The fixed end of a suspension spring on a small tracked robot needs an anchor on the inside of a side plate.

- Datum: the plate's inner face. The plate is 2 mm thick with a 3.4 mm hole; an M3 x 8 button-head screw comes through it from outside.
- The spring's eye is 6.2 mm inside, of 1.4 mm wire. Its middle plane must stay 5.5 mm from the plate.
- Pull: up to 51 N, parallel to the plate. At the other end of the travel the spring may go slack, and the eye must not come off.
- The spring is fitted before the anchor is screwed on.
- Battery straps pass 13.5 mm from the plate.
- Produce 4,000 a year.

The eye has to go on easily and then stay on without tension. I use a post with a 7 mm head, wider than the 6.2 mm eye, and a 6 mm body that slips through it. The post goes foot first through the eye and is then screwed to the plate, so the head and the plate trap the spring with no clip.

Under the head is a groove 1.8 mm wide and 4.8 mm in diameter, centred 5.5 mm from the foot. It holds the 1.4 mm wire in its plane while the pull swings. The post ends at 8 mm, well short of the straps.

The 51 N acts 5.5 mm out, a moment of 0.28 N m, which the clamped 6 mm foot takes. The thread runs right through, so the screw gets 6 mm of engagement and there is no blind hole to tap. Free-cutting brass turns and taps quickly.

CAD program (CadQuery, mm):

```python
"""Plate post."""

import cadquery as cq

PLATE_X = 71
SPRING_X = 65.5  # inside the side plates: the track's upper run sags onto the road wheels when they lift
SPRING_POST_D, SPRING_GROOVE_D, SPRING_GROOVE_W, SPRING_POST_TIP = 6, 4.8, 1.8, 2.5
SPRING_HEAD_D = 7  # wider than the spring's eye, which stays on when the spring goes slack at the droop stop


def turned(*outline):
    """Revolves an outline of (diameter, height) about z."""
    return (
        cq.Workplane("XZ")
        .polyline([(d / 2, z) for d, z in outline])
        .close()
        .revolve(360, (0, 0, 0), (0, 1, 0))
    )


PLATE_GROOVE_Z = PLATE_X - SPRING_X
groove_z = PLATE_GROOVE_Z

low, high, top = groove_z - SPRING_GROOVE_W / 2, groove_z + SPRING_GROOVE_W / 2, groove_z + SPRING_POST_TIP
post = turned((3, 0), (SPRING_POST_D, 0), (SPRING_POST_D, low), (SPRING_GROOVE_D, low), (SPRING_GROOVE_D, high), (SPRING_HEAD_D, high),
              (SPRING_HEAD_D, top - 0.4), (SPRING_HEAD_D - 0.8, top), (3, top))

result = post
```
